Heat from a voltage converter has to leave through the underside of its circuit board: about 3 W, into a metal shelf below. Design the piece that bridges the gap.

The shelf is flat, 12 mm wide and longer than needed. When the board is screwed down, its underside is parallel to the shelf and 4 mm above it, give or take a few tenths. The underside has solder joints and is live, so the piece must insulate. An insulating film around the spot leaves a window of 34 x 14 mm, centred on the shelf.

The board is lowered onto the piece and may have to come off again for repair. The temperature drop across the gap should stay under 10 K. Surroundings reach about 85 °C. We build 4,000 a year.

A gap that varies by tenths and a surface with solder joints call for something soft, so this is a ceramic-filled silicone pad, 6 W/mK, die cut from sheet.

It is 5 mm thick when free and squeezed to 4 mm. That 20 % keeps it in contact if the gap grows by a few tenths, without pressing hard on the board.

The outline is 32 x 12 mm. The width matches the shelf, and 1 mm remains on every side to the film's window, because the squeezed silicone has to go somewhere. The corners are rounded to 1 mm for the die.

At 3 W the drop is 3 x 0.004 / (6 x 0.032 x 0.012) = 5 K, half of what is allowed. The pad sticks to the shelf by its own tack. Such sheet is normally tacky on both faces, and the solder joints sink into the upper one, so order it with tack on the shelf's side only. Then it stays behind when the board is lifted out.

The model, in FreeCAD:

```python
"""Converter thermal pad. Drawn free. It sticks to the shelf, and the board's screws squeeze it."""

import FreeCAD as App
import Part
from FreeCAD import Vector

CUT_R = 1
CONVERTER_PAD = (32, 12)
CONVERTER_PAD_T = 5

length, width = CONVERTER_PAD
pad = Part.makeBox(length, width, CONVERTER_PAD_T, Vector(-length / 2, -width / 2, 0))
upright_edges = [
    e for e in pad.Edges
    if abs(e.Vertexes[0].Z - e.Vertexes[-1].Z) > CONVERTER_PAD_T / 2
]
pad = pad.makeFillet(CUT_R, upright_edges)

result = pad
Part.show(result)
```
